Two shoulder pads on a worn suit tend to slide outward. A pair of straps with a buckle between them holds them together across the chest; this is one of the pair.

- Datum: the wearer's middle. The pad's centreline lies 94 mm out; the pad is 40 mm wide and 12 mm thick.
- The buckle takes 15 mm webbing. Its loaded bar starts 18 mm from the middle, and an outer bar, which ends 32 mm from the middle, jams the tail.
- Pull: take 100 N as a hard tug.
- The wearer must be able to let the two straps out by 60 mm in all, and the tail must not run out of the buckle.
- It must hold on the pad without pulling only at the pad's inner edge.
- Sweat and daily use; 4,000 pieces a year.

The buckle fixes the width at 15 mm. In 1.5 mm woven webbing, 100 N gives 100 / 22.5 = 4.4 MPa, so strength isn't the issue; the hold on the pad is. The strap therefore crosses the whole front of the pad and turns round its outer edge, and the pull draws the pad inward from its far side.

At the middle it turns round the buckle's bar and comes back on itself with 60 mm of spare webbing. About 5 mm of that stays in the buckle and the hem with its fold takes up 23 mm, so each strap lets out 32 mm and the two give 64 mm, just over the 60 mm asked for. The end is folded back over 15 mm and stitched into a hem, too thick to slip through the buckle.

The piece is about 220 mm of tape, cut to length, folded and bar-tacked.

CAD program (build123d, mm):

```python
"""Chest strap. The origin is its sewn end at the pad's outer edge, 115.7 mm from the wearer's middle: x points forward out of the pad, y runs across the webbing, and the strap runs to the middle along -z.
The belt and the pouch below don't shape it."""

import math
from build123d import *

LUMBAR_H = 180
BACK_LEAN = 6
CHEST_H = 345
HUB_LEAN = 9
PADDLE_DEPTH = 16
BACKING_T = 1.5
SHOE_R = 20
WEB_T = 1.5
CLOTH_T = 1
LAP_GAP = 0.1
EYE_R, EYE_DIVE = 2, 50  # a strap's loop round a bar, and how steeply it returns to the strap
BAR_IN = 1.3  # how far a bar reaches past the start of the loop's turn
BIND_T = 0.5
HEM = 15  # the folded end that keeps a tail from running out of its lock or buckle
PAD_W, PAD_FOAM, PAD_NOSE = 40, 10, 14
PAD_TOP, PAD_RISE, PAD_ROLL, PAD_GAP = (86, 589.5), 5, 2.5, 9
PAD_WAY = [(45, -85, 120), (100, -28, 220)]  # straight, bend, radius: over the shoulder and round the chest
PAD_END = 60
CHEST_STRAP_H, CHEST_W = 407, 15
CHEST_TAIL = 60
BELT_H, BELT_W, BELT_T = 85, 82, 2
BELT_BACK, BELT_TURN = 56, 25
BELT_WAY = [(72.5, 90 - BELT_TURN, 70), (31, 50, 79), (22, 40, 79)]  # straight, bend, radius
BELT_GAP = 126  # between its front ends, which meet at a girth of 750
STIFFENER_T = 1.5
LOCK_BAR = 4
CHEST_BUCKLE = (15, 13, 8)
POUCH_X, POUCH_OUT, POUCH_BACK, POUCH_H, POUCH_R = (72, 169), 34, 22, 58, 1.5  # its ends, and how far its front and its back corner lie from the belt's front
POUCH_SEAM, POUCH_STEP = 18, (101, 11)  # it lies on so many degrees of the belt's last bend, then steps out


def sin(degrees):
    return math.sin(math.radians(degrees))


def cos(degrees):
    return math.cos(math.radians(degrees))


def tan(degrees):
    return math.tan(math.radians(degrees))


def rounded(corners, close=True):
    """A wire through corners (x, y, radius), each rounded."""
    points, edges, ends = [Vector(x, y) for x, y, _ in corners], [], []
    for k, (here, (_, _, radius)) in enumerate(zip(points, corners)):
        back, ahead = (points[k - 1] - here).normalized(), (points[(k + 1) % len(points)] - here).normalized()
        half = back.get_angle(ahead) / 2
        reach = radius / tan(half) if radius else 0
        ends.append((here + back * reach, here + (back + ahead).normalized() * (radius / sin(half) - radius) if radius else None, here + ahead * reach))
    for k, (first, middle, last) in enumerate(ends):
        if (k or close) and (first - ends[k - 1][2]).length > 1e-6:
            edges.append(Edge.make_line(ends[k - 1][2], first))
        if middle is not None:
            edges.append(Edge.make_three_point_arc(first, middle, last))
    return Wire(edges)


def looking_up(wire):
    face = Face(wire)
    return face if face.normal_at().Z > 0 else -face


def outline(corners):
    """A face, looking up, within rounded corners."""
    return looking_up(rounded(corners))


def frame(origin, along, normal):
    return Location(Plane(origin, x_dir=along, z_dir=normal))


class Route:
    """The way of a strip of cloth, in straights and bends. At each place x runs along the strip's middle and z is its normal; a positive bend turns toward z."""

    def __init__(self, start, thick, width):
        self.start, self.here, self.thick, self.width = start, start, thick, width
        self.length, self.moves, self.bends, self.flats, self.shape = 0, [], [], [], None

    def allowance(self, angle, radius):
        return math.radians(abs(angle)) * (radius + self.thick / 2)

    def through(self, angle, radius, skew):
        """From the start of a bend to its end; a skew bend is a piece of a helix."""
        centre = math.copysign(radius + self.thick / 2, angle)
        return Rot(Z=skew) * Pos(0, -self.allowance(angle, radius) * tan(skew), centre) * Rot(Y=-angle) * Pos(Z=-centre) * Rot(Z=-skew)

    def run(self, length):
        self.moves.append((length,))
        self.flats.append(self.here)
        self.here, self.length = self.here * Pos(X=length), self.length + length
        return self

    def bend(self, angle, radius, skew=0):
        self.moves.append((angle, radius, skew))
        self.bends.append((self.here, self.length, angle, radius, skew))
        self.here, self.length = self.here * self.through(angle, radius, skew), self.length + self.allowance(angle, radius) / cos(skew)
        return self

    def follow(self, way):
        for straight, *bend in way:
            self.run(straight).bend(*bend)
        return self

    def until(self, plane, after=Location()):
        """Runs straight until the strip's middle lies in the plane, or will do so after a further move."""
        return self.run((plane.origin - (self.here * after).position).dot(plane.z_dir) / Plane(self.here).x_dir.dot(plane.z_dir))

    def onto(self, plane, radius):
        """Runs straight, then bends so as to lie in the plane, facing its way."""
        now = Plane(self.here)
        x, y, z = (plane.z_dir.dot(v) for v in (now.x_dir, now.y_dir, now.z_dir))
        skew = round(math.degrees(math.atan(y / x)), 6)
        angle = math.degrees(math.atan2(-x * cos(skew) - y * sin(skew), z))
        return self.until(plane, self.through(angle, radius, skew)).bend(angle, radius, skew)

    def eye(self, bar, lap, way=1):
        """Turns back round a bar of that width, on the side of z or (way -1) the other, and laps onto itself."""
        onto = Plane(self.here * Pos(Z=way * (self.thick + LAP_GAP)) * Rot(Y=180))
        self.bend(way * 180, max(EYE_R, self.thick)).run(bar).bend(way * EYE_DIVE, self.thick)
        return self.onto(onto, self.thick).run(lap)

    def hem(self, way=-1):
        """Folds the end back and stitches it down."""
        return self.eye(LOCK_BAR - BAR_IN, HEM, way)

    def back_round(self, bend):
        """As a tail that lies on its own strap, runs back to one of the strap's bends and follows it."""
        place, _, angle, radius, skew = bend
        self.until(Plane(place * self.through(angle, radius, skew) * Rot(Z=skew) * Rot(Y=90)))
        return self.bend(-angle, radius - math.copysign(self.thick + LAP_GAP, angle), -skew)

    def turned(self):
        """The same strip from its other end, to be carried on past its start."""
        other = Route(self.here * Rot(Z=180), self.thick, self.width)
        for move in reversed(self.moves):
            other.run(*move) if len(move) == 1 else other.bend(*move)
        return other

    def layer(self, under, thick, width=None):
        """A further layer along the same way, whose nearer face lies so far from this one's middle."""
        off = under + math.copysign(thick / 2, under)
        other = Route(self.start * Pos(Z=off), thick, width or self.width)
        for move in self.moves:
            other.run(*move) if len(move) == 1 else other.bend(move[0], move[1] + (self.thick - thick) / 2 - math.copysign(1, move[0]) * off, move[2])
        return other

    def cut(self, corners):
        """Gives the strip an outline of its own in the flat."""
        self.shape = corners
        return self

    def nosed(self, first, last):
        """Rounds the strip's first and last end."""
        half = self.width / 2
        return self.cut([(0, -half, first), (self.length, -half, last), (self.length, half, last), (0, half, first)])

    def blank(self):
        """The corners (x, y, radius) of the flat blank."""
        return self.shape or [(x, y * self.width / 2, 0) for x, y in ((0, -1), (self.length, -1), (self.length, 1), (0, 1))]


def folded(route, side=1, grow=0, faces=None):
    """The flat blank folded along its route from the origin: each flat is extruded, each bend revolved or lofted. Side -1 gives its mirror image.
    The blank may be grown all round, and its two faces may lie at other heights over the route."""
    blank, home = outline(route.blank()), route.start.inverse()
    if grow:
        blank = Face(blank.outer_wire().offset_2d(grow))
    low, high = blank.bounding_box().min.Y - 0.1, blank.bounding_box().max.Y + 0.1
    under, over = faces or (-route.thick / 2, route.thick / 2)

    def crease(at, skew):
        return [Vector(at - y * tan(skew), y) for y in (low, high)]

    def section(place, at, skew):
        a, b = (v.center() for v in blank.intersect(Edge.make_line(*crease(at, skew))).vertices().sort_by(Axis.Y))
        return home * place * Pos(X=-at) * Face(Wire.make_polygon([end + Vector(0, 0, z) for end, z in ((a, under), (b, under), (b, over), (a, over))]))

    with BuildPart() as strip:
        behind = crease(-1, 0)
        for place, at, angle, radius, skew in [*route.bends, (route.here, route.length, 0, 0, 0)]:
            with BuildSketch(home * place * Pos(-at, 0, under)) as flat:
                add(blank)
                Polygon(behind[0], *crease(at + (not angle), skew), behind[1], align=None, mode=Mode.INTERSECT)
            extrude(flat.sketch, over - under)
            if angle:
                span, steps = route.allowance(angle, radius) / cos(skew), max(4, round(abs(angle) / 4), round(radius / 40))
                behind = crease(at + span, skew)
                first, last = section(place, at, skew), section(place * route.through(angle, radius, skew), at + span, skew)
                if skew or abs(first.area - last.area) > 1e-4:
                    loft([section(place * route.through(angle * k / steps, radius, skew), at + span * k / steps, skew) for k in range(steps + 1)])
                else:
                    centre = Plane(home * place * Pos(Z=math.copysign(radius + route.thick / 2, angle)))
                    revolve(first, Axis(centre.origin, centre.y_dir * -math.copysign(1, angle)), abs(angle))
    return strip.part if side > 0 else mirror(strip.part, Plane.XZ)


CHEST_Y = -(CHEST_H - LUMBAR_H) * tan(BACK_LEAN)


def on_hub(x, height):
    """A place on the rear face of the back plate that carries the pads: y runs up the plate, z out behind."""
    return frame((x, CHEST_Y + (height - CHEST_H) * tan(HUB_LEAN), height), (1, 0, 0), (0, -cos(HUB_LEAN), sin(HUB_LEAN)))


PADDLE_BOX = PADDLE_DEPTH + BACKING_T
LOCK_HOLD = LOCK_BAR - BAR_IN
PAD_T = PAD_FOAM + 2 * CLOTH_T
FRONT_END = Plane.YZ.offset(BELT_GAP / 2)
BELT_MIDDLE = frame((0, PADDLE_BOX + BELT_T / 2, BELT_H), (1, 0, 0), (0, 1, 0))
BELT_ROUND = [(BELT_BACK, BELT_TURN, SHOE_R + BIND_T + STIFFENER_T), *BELT_WAY]
belt_side = Route(BELT_MIDDLE, BELT_T, BELT_W).follow(BELT_ROUND).until(FRONT_END)


def buckle_bar(size):
    """From the middle of a side-release buckle to the loaded edge of its bars."""
    return size[1] + 5


PAD_ROOT = Pos(on_hub(*PAD_TOP).position) * Rot(Y=-PAD_ROLL) * frame((0, 0, 0), (0, cos(PAD_RISE), sin(PAD_RISE)), (0, -sin(PAD_RISE), cos(PAD_RISE)))
pad_foam = Route(PAD_ROOT * Pos(X=PAD_GAP), PAD_FOAM, PAD_W).follow(PAD_WAY).run(PAD_END)
pad_cover, pad_lining = pad_foam.layer(PAD_FOAM / 2, CLOTH_T), pad_foam.layer(-PAD_FOAM / 2, CLOTH_T)
CHEST_FACE = Plane(pad_foam.flats[1]).offset((PAD_T + WEB_T) / 2)
CHEST_AT = CHEST_FACE.origin + CHEST_FACE.x_dir * ((CHEST_STRAP_H - CHEST_FACE.origin.Z) / CHEST_FACE.x_dir.Z)
CHEST_WAY = frame(CHEST_AT, (-1, 0, 0), (0, CHEST_FACE.z_dir.Y, CHEST_FACE.z_dir.Z))
chest_strap = Route(CHEST_WAY * Rot(Z=180), WEB_T, CHEST_W).run(PAD_W / 2 - 0.5).bend(-90, WEB_T).run(PAD_T - 2 * WEB_T).turned()
chest_strap.until(Plane.YZ.offset(buckle_bar(CHEST_BUCKLE) + BAR_IN)).eye(LOCK_HOLD, CHEST_TAIL).hem()
FRONT_Y = belt_side.here.position.Y
pouch = Route(belt_side.flats[3] * Pos(Z=-(BELT_T + CLOTH_T) / 2 - WEB_T) * Rot(X=180), CLOTH_T, POUCH_H).run(BELT_WAY[-1][0]).bend(-POUCH_SEAM, BELT_WAY[-1][2] + BELT_T + WEB_T)
for x, y, normal in ((POUCH_STEP[0], 0, (1, 0, 0)), (0, POUCH_STEP[1], (0, 1, 0)), (POUCH_X[0], 0, (1, 0, 0)), (0, POUCH_OUT, (0, -1, 0)), (POUCH_X[1], 0, (-1, 0, 0)), (0, -POUCH_BACK, (0, 1, 0))):
    pouch.onto(Plane((x, FRONT_Y + y, 0), z_dir=normal), POUCH_R)
pouch.onto(Plane(pouch.start * Pos(Z=CLOTH_T + LAP_GAP)), POUCH_R).run(HEM)
for layer in (pad_cover, pad_foam, pad_lining):
    layer.nosed(PAD_NOSE / 2, PAD_NOSE)

result = folded(chest_strap)
```
